A scanner pod of 1.8 kg hangs under a drone on eight rubber mounts, and this piece joins the mounts to the payload rails. From the pod's vertical axis as datum, the rails run along y at x = ±77.5 mm. Four clamps sit on them at y = ±20 mm, each with M3 screws 9.5 mm either side of the rail. The mounts, 20 mm high with M3 threads, stand below at (±63, ±47) and (±47, ±63) mm, and two safety posts with M3 threads at (0, ±42) mm. Cables rise through the middle, where a driver must also reach four M3 screws on a 49 mm circle in the plate beneath. Worst load is 3 g on the pod, 53 N; drizzle is usual. 200 a year.

Everything bolts to one level, so a flat plate does the job: 7075 sheet, 2.28 mm thick, laser-cut with plain 3.4 mm holes and anodised against rain.

The outline follows the screws. Two side lobes reach x = ±93 mm to cover the clamps, and four corner lobes carry a pair of mounts each. A 64 mm hole in the middle passes the cables and leaves room for a driver on the 49 mm circle, whose screw heads reach about 55 mm.

Slots 28 x 24 mm on the diagonals take out metal between that hole and the mounts. The two strips beside each slot are together about 20 mm wide. There a corner's share, 53 / 4 = 13 N at 24 mm, gives 320 N mm over 17 mm³, or 18 MPa. The plate is therefore sized for stiffness and handling, since the softness belongs in the mounts.

The part in CadQuery (millimetres):

```python
"""Isolator frame."""

import cadquery as cq

ISO_PLATE = 2.28
RAIL_X = 77.5
RAIL_SCREW = 9.5
ISO_LOBE = 55
ISO_CLAMP_Y = 20
DAMPER_SPREAD = 8
CATCH_Y = 42


def corners(x, y):
    return [(x, y), (-x, y), (-x, -y), (x, -y)]


def both_sides(points):
    """A half outline, and its mirror image about the sketch's upright axis."""
    return points + [(-x, y) for x, y in reversed(points)]


def upright_edges(body, x, y):
    """The four upright edges at (+-x, +-y)."""
    return body.edges("|Z").filter(
        lambda e: abs(abs(e.Center().x) - x) < 0.01 and abs(abs(e.Center().y) - y) < 0.01
    )


DAMPERS = [p for s in (-1, 1) for p in corners(ISO_LOBE + s * DAMPER_SPREAD, ISO_LOBE - s * DAMPER_SPREAD)]
CATCHES = [(0, -CATCH_Y), (0, CATCH_Y)]
ISO_CLAMP_SCREWS = [(x + s * RAIL_SCREW, y) for x, y in corners(RAIL_X, ISO_CLAMP_Y) for s in (-1, 1)]

# x, y, corner radius
side = [(93, 27, 4), (68, 31, 3), (76, 48, 9), (48, 76, 9), (24, 50, 12)]

half = [(x, -y) for x, y, r in reversed(side)] + [(x, y) for x, y, r in side]
frame = cq.Workplane("XY").polyline(both_sides(half)).close().extrude(ISO_PLATE)
for x, y, r in side:
    frame = upright_edges(frame, x, y).fillet(r)

window = cq.Workplane("XY").center(53, 0).rect(28, 24).extrude(ISO_PLATE).edges("|Z").fillet(5)
for angle in range(45, 360, 90):
    frame = frame.cut(window.rotate((0, 0, 0), (0, 0, 1), angle))

result = (
    frame
    .faces(">Z").workplane(origin=(0, 0, 0))
    .pushPoints(DAMPERS + CATCHES + ISO_CLAMP_SCREWS)
    .hole(3.4)
    .faces(">Z").workplane(origin=(0, 0, 0))
    .hole(64)
)
```
